To lock the panels of a children's rack together without tools, a small key is pushed by thumb through an eye in a tab that sticks out through the rack's side, and it must stay there until someone takes it out again by hand. Measured from the eye's centre, the tab's faces are 3 mm either way along the push, and the eye's ends are 8.95 mm either way across it; the tab is 30 mm wide, and between the side's outer face and the far wall of the eye there is 4.1 mm for the key, which lies flat on the side. Dragging the loaded rack by one side puts about 12 N on each key, trying to push it outward against that wall; there is 20 mm of free room beyond both faces of the tab, the key shouldn't rattle, and 6,000 are needed a year.

With 4.1 mm of room, the key is cut from 4 mm plywood. The laser can cut its narrow slit, and plywood bends enough to make the key its own spring.

The head is 30 mm wide, like the tab, and 13 mm high for a thumb. Its shoulders stop on the tab. Two legs, 18 mm over both, pass through the 17.9 mm eye and stay lightly pressed on its ends, so the key doesn't rattle. Past the tab, with 0.2 mm of play, each leg has a barb that stands 0.5 mm beyond the eye's end when free. The tips taper to 16.4 mm over both, so they enter easily and press the legs together.

The travel comes from a T-shaped slit. Its 22 x 4 mm cross leaves a wall 4 mm thick around the head, and that wall bends. The stem between the legs is 1.6 mm wide, so they meet after 0.8 mm each: enough to free the barbs, and a stop for a hard pinch.

The 12 N crosses two legs of 8.2 x 4 mm, about 0.2 MPa in shear.

The model, in CadQuery:

```python
"""Key. Spring clip; the origin lies in the middle of the tab's eye, the head toward +Y."""

import cadquery as cq

PLY, KEY_PLY = 6, 4
PLAY = 0.2  # under the barbs
GRIP = 0.1  # interference of the two legs in the eye, over both
TAB = 30  # width of the tab, and of the head
HEAD_HEIGHT = 13
HEAD_ROUND = 6
NECK = 18  # over both legs
SLIT, SPRING = 4, 4  # the cross of the T-slit and the wall that bends around it
LEG_GAP = 1.6  # the legs meet before a pinch overstrains the wall
CATCH, BARB_LAND = 0.5, 1  # how far a barb bends on its way in, and its flat
TIP_TAPER = 0.8
TIP_LENGTH = 5

leg = NECK / 2
barb = leg - GRIP / 2 + CATCH
catch = -PLY / 2 - PLAY
tip = catch - TIP_LENGTH
slit = PLY / 2 + HEAD_HEIGHT - SPRING - SLIT / 2

head = (
    cq.Workplane("XY")
    .center(0, PLY / 2 + HEAD_HEIGHT / 2)
    .rect(TAB, HEAD_HEIGHT)
    .extrude(KEY_PLY / 2, both=True)
    .edges("|Z")
    .edges(">Y")
    .fillet(HEAD_ROUND)
)
legs = (
    cq.Workplane("XY")
    .polyline([(0, tip), (leg - TIP_TAPER, tip), (barb, catch - BARB_LAND), (barb, catch),
               (leg, catch), (leg, PLY / 2), (0, PLY / 2)])
    .close()
    .extrude(KEY_PLY / 2, both=True)
    .mirror("YZ", union=True)
)
cross = (
    cq.Workplane("XY")
    .center(0, slit)
    .slot2D(TAB - 2 * SPRING, SLIT)
    .extrude(KEY_PLY, both=True)
)
gap = (
    cq.Workplane("XY")
    .center(0, (slit + tip) / 2)
    .rect(LEG_GAP, slit - tip)
    .extrude(KEY_PLY, both=True)
)

result = head.union(legs).cut(cross).cut(gap)
```
